Design the wheel that turns a lift belt from the arm toward its drive pulley on a take-out robot. The belt is an HTD 8M, 30 mm wide, and runs with its smooth back on the wheel. Its cords allow no bend tighter than 80 mm diameter on that side.

The wheel turns on a fixed 15 mm axle, on two sealed 6002 bearings (32 outside, 9 wide each) side by side under the middle of the belt. Belt tension of up to 2100 N, wrapped by up to 122 degrees, loads it with at most 3.7 kN at up to 230 rpm. It stands in a slot 42 mm wide whose end is 46 mm from the axis. Where the slot passes through the head plate, its middle lies 1 mm off the belt's, toward the axle's fixed end. Each robot has two, so we need 600 a year.

The belt's back sets the track: exactly 80 mm, because a larger wheel would only use up the slot. Flanges 2 mm high and 2 mm thick keep the belt on. At 84 mm they leave 4 mm to the slot's end. The track is 32 mm wide for the 30 mm belt, and the whole wheel 36 mm, which leaves 2 mm on the side of the axle's free end, in the head plate, and at least 3 mm on the other.

It is turned from 6061 bar, light enough to start and stop with the belt. Track and bearing seat are cut in one chucking, so that they run true to each other.

The outer rings turn under a load that stays in one direction, so they would creep in a loose bore. The seat is therefore 0.02 mm under their 32 mm. The bearings go in from one side against a shoulder with a 27 mm bore, and a circlip holds them. The seat lies in the middle of the width, so the 3.7 kN is shared evenly.

The part in build123d (millimetres):

```python
"""Idler."""

from build123d import *

CUT = Mode.SUBTRACT
BEARING_OD = 32
BEARING_W = 9
CLIP_GROOVE_D = 33.7
CLIP_GROOVE_W = 1.3
PRESS = 0.02
WHEEL_BORE = BEARING_OD - PRESS  # the outer rings turn under the load, so they are the tight ones
IDLER_D, IDLER_FLANGE_D = 80, 84  # the least that the back of an 8M belt with high-flex cords may run on
WHEEL_W = 36
WHEEL_SHOULDER_D = 27
BEARING_SEAT, BELT_TRACK = (WHEEL_W / 2 - BEARING_W, WHEEL_W / 2 + BEARING_W), (2, WHEEL_W - 2)


def outline(*corners):
    """A face from its corners: (u, v), or (u, v, radius)."""
    face = Face(Wire.make_polygon([corner[:2] for corner in corners]))
    for u, v, radius in (corner for corner in corners if len(corner) > 2):
        face = face.fillet_2d(radius, [face.vertices().sort_by_distance((u, v, 0))[0]])
    return face if face.normal_at().Z > 0 else -face


def turned(*profile, mode=Mode.ADD):
    """Revolves (diameter, z) corners about z."""
    revolve(Plane.XZ * outline(*((d / 2, *rest) for d, *rest in profile)), Axis.Z, mode=mode)


def bearing_bore():
    """Two bearings side by side, between a shoulder and a circlip."""
    start, end = BEARING_SEAT
    turned((0, 0), (WHEEL_SHOULDER_D, 0), (WHEEL_SHOULDER_D, start), (WHEEL_BORE, start), (WHEEL_BORE, end), (CLIP_GROOVE_D, end), (CLIP_GROOVE_D, end + CLIP_GROOVE_W),
           (WHEEL_BORE, end + CLIP_GROOVE_W), (WHEEL_BORE, WHEEL_W - 1), (BEARING_OD + 2, WHEEL_W), (0, WHEEL_W), mode=CUT)


start, end = BELT_TRACK
with BuildPart() as idler:
    turned((0, 0), (IDLER_FLANGE_D, 0), (IDLER_FLANGE_D, start), (IDLER_D, start), (IDLER_D, end), (IDLER_FLANGE_D, end), (IDLER_FLANGE_D, WHEEL_W), (0, WHEEL_W))
    bearing_bore()

result = idler.part
```
